When a drive caddy's handle is unlocked, this spring swings it open and holds it there.

The handle turns 45° about a vertical pin. Take the pin's axis as datum, with angles counted anticlockwise from straight back, seen from above. The spring lives in a ring groove in the handle's hub: 4.8 mm inside diameter, 7.1 mm outside, 4 mm high, open below. With the handle shut, a slot in the hub offers a seat heading 90°, up to 5.3 mm long. Below it, a fixed wedge on the frame offers a short seat heading 45°, 8.5 to 10.3 mm along a leg that leaves the coil at a tangent. The hub's underside is relieved 1 mm deep, so that this leg clears it throughout the swing. Opening turns the hub anticlockwise.

We want at least 10 N mm left with the handle open, and no more than 40 N mm when shut, so that closing stays light. It must survive 500 swaps without setting. Quantity: 100,000 a year.

The ring groove suits a torsion coil round the pivot. I choose 0.7 mm stainless spring steel 301 wire at 5.8 mm mean diameter, an index of 8.3, which coils easily. The 4.4 turns stand 3.9 mm high in the 4 mm groove.

The rate is 190,000 × 0.7⁴ / (64 × 5.8 × 4.4) ≈ 28 N mm per radian. Standing 70 degrees from free when shut, the spring gives about 34 N mm. After the 45 degree swing 25 degrees remain, or 12 N mm.

It is coiled left-handed, so that closing winds it tighter. Bending stress when shut is 32 × 34 / (π × 0.7³) ≈ 1,000 MPa, about a tenth more at the inside of the coil, so it is stress-relieved after coiling.

Both legs are straight: 5 mm in the hub's slot, and 9.5 mm to reach the frame's wedge.

CAD program (CadQuery, mm):

```python
"""Lever spring. Swings the lever out and holds it on its open stop. Closing winds it tighter: it stands 70 degrees from free when shut, as drawn here, and 25 when open. Free, the lever's leg heads 160 degrees and the coil's mean diameter is 6.07."""

import math

import cadquery as cq

WIRE = 0.7
COIL_R = 2.9
COIL_PITCH = 0.73
COIL_Z = -2.6
FRAME_LEG = (45, 9.5)
LEVER_LEG = (90, 5)
COIL_ANGLE = 4 * 360 + 180 + FRAME_LEG[0] - LEVER_LEG[0]
COIL = cq.Wire.makeHelix(
    COIL_PITCH,
    COIL_PITCH * COIL_ANGLE / 360,
    COIL_R,
    center=cq.Vector(0, 0, COIL_Z),
    lefthand=True,
).rotate(cq.Vector(0, 0, 0), cq.Vector(0, 0, 1), FRAME_LEG[0] - 90)

heading = math.radians(FRAME_LEG[0])
start = cq.Vector(COIL_R * math.sin(heading), -COIL_R * math.cos(heading), COIL_Z)
start_plane = cq.Plane(origin=start, normal=(-math.cos(heading), -math.sin(heading), 0))

coil = cq.Workplane(start_plane).circle(WIRE / 2).sweep(COIL, isFrenet=True)

spring = coil
for side, (_, length) in (("<Z", FRAME_LEG), (">Z", LEVER_LEG)):
    end = coil.faces("%PLANE").faces(side).val()
    leg = cq.Solid.extrudeLinear(end, end.normalAt() * length)
    spring = spring.union(cq.Workplane(obj=leg))

result = spring
```
